This part of a food printer holds the paste syringe under the head and keeps it warm. Users unscrew it by hand to change the syringe, then wash it. Heights in mm from its upper rim.
- It screws onto a heated sleeve with a male M39 × 2 thread, 8 long. All heat comes through that joint, at up to 65 °C.
- Syringe: 31 outside. Its shoulder must rest at −83, and it stands 18.5 above the rim. Below the shoulder is a Luer collar, 10.4 across and 5.5 long.
- Paste force: 200 N down on the shoulder.
- The nozzle's tip is at −102.5 and prints close to finished work.
- The paste should be nearly as warm at the outlet as at the top.
- No wiring. 400 a year.

Heat enters only at the top, so the wall must carry it down. With a 31.4 mm bore and 44 mm outside, the wall is 6.3 mm thick and its section 746 mm². If the surface loses 5 W, the drop along 83 mm is about 5 × 0.083 / (2 × 167 × 0.000746) = 1.7 K in aluminium 6061. Stainless steel conducts a tenth as well and would lose about 17 K.

All the surfaces are round, so it is turned from bar. Bore, thread and outside come from one chucking, and the cone from a second.

The M39 × 2 thread lets go after four turns, and a relief behind it gives the tool room to run out. The bore ends at −83 in a floor 7.5 mm thick at the outlet, which the cone thins to 3.4 mm under the bore's edge. Even if all 200 N pressed at the outlet's edge, 10.2 mm in from the wall, the bending there would be about 6 × 200 × 10.2 / (π × 31.4 × 3.4²) = 11 N/mm², which 6061 bears easily. An 11 mm outlet passes the Luer collar. Below −83.5 the outside narrows in a cone to 14 mm and leaves 12 mm of nozzle free above the print. It is anodised all over for washing.

Bare, it would burn the user's hand. Metal above about 55 °C burns skin within some ten seconds, about as long as the four turns take, and this may be 10 K hotter. So it has a silicone sleeve to grip, from −1 to −81: 2 mm thick and 80 long, with a 42 mm bore that stretches over the 44 mm outside and pulls off for washing. Skin takes up heat about twice as readily as silicone, so skin at 34 °C and a sleeve at 65 °C meet at about (2 × 34 + 65) / 3 = 44 °C, and the metal's heat needs some 30 s to follow through 2 mm. The cone stays bare and hot, so users must be told to hold the barrel by its sleeve. The sleeve is a piece of its own, cut from silicone tube, and the barrel's plain outside takes it as it is, so the model below shows the barrel alone.

The part in OpenSCAD (millimetres):

```openscad
// Barrel. Its rim lies on z = 0. Its thick wall spreads the heat along the syringe, whose shoulder it carries; it holds nothing electric, and is washed. A silicone sleeve, a piece of its own, shields the hand.

$fn = 96;

LEAD_IN = 0.5;
COVER_Z = [182, 270];
RING_PROUD = 0.5;
BARREL_D = 44;
BARREL_L = 83.5;
BARREL_R = 2;
CONE_L = 7;
CONE_D = 14;
BARREL_TOP = COVER_Z[0] - RING_PROUD;
THREAD_D = 39;
THREAD_L = 8;
THREAD_RELIEF = [39.5, 3];
BARREL_BORE = 31.4;
OUTLET_D = 11;
SYRINGE_Z = 98.5;

r = BARREL_D / 2;
bore = BARREL_BORE / 2;
cup = SYRINGE_Z - BARREL_TOP;
tip = -BARREL_L - CONE_L;
relief = THREAD_RELIEF[0] / 2;
step = -THREAD_L - THREAD_RELIEF[1];

// The rounded corner between the cone and the outer wall
turn = 90 - atan2(CONE_L, r - CONE_D / 2);
round_z = -BARREL_L + BARREL_R * tan(turn / 2);
arc_steps = 24;
corner = [for (i = [0 : arc_steps])
    let (a = -turn * (1 - i / arc_steps))
    [r - BARREL_R + BARREL_R * cos(a), round_z + BARREL_R * sin(a)]];

module barrel() {
    rotate_extrude()
        polygon(concat(
            [[OUTLET_D / 2, tip], [CONE_D / 2, tip]],
            corner,
            [
                [r, 0],
                [THREAD_D / 2, 0],
                [THREAD_D / 2, -THREAD_L],
                [relief, -THREAD_L],
                [relief, step],
                [bore + LEAD_IN, step],
                [bore, step - LEAD_IN],
                [bore, cup],
                [OUTLET_D / 2, cup]
            ]
        ));
}

barrel();
```
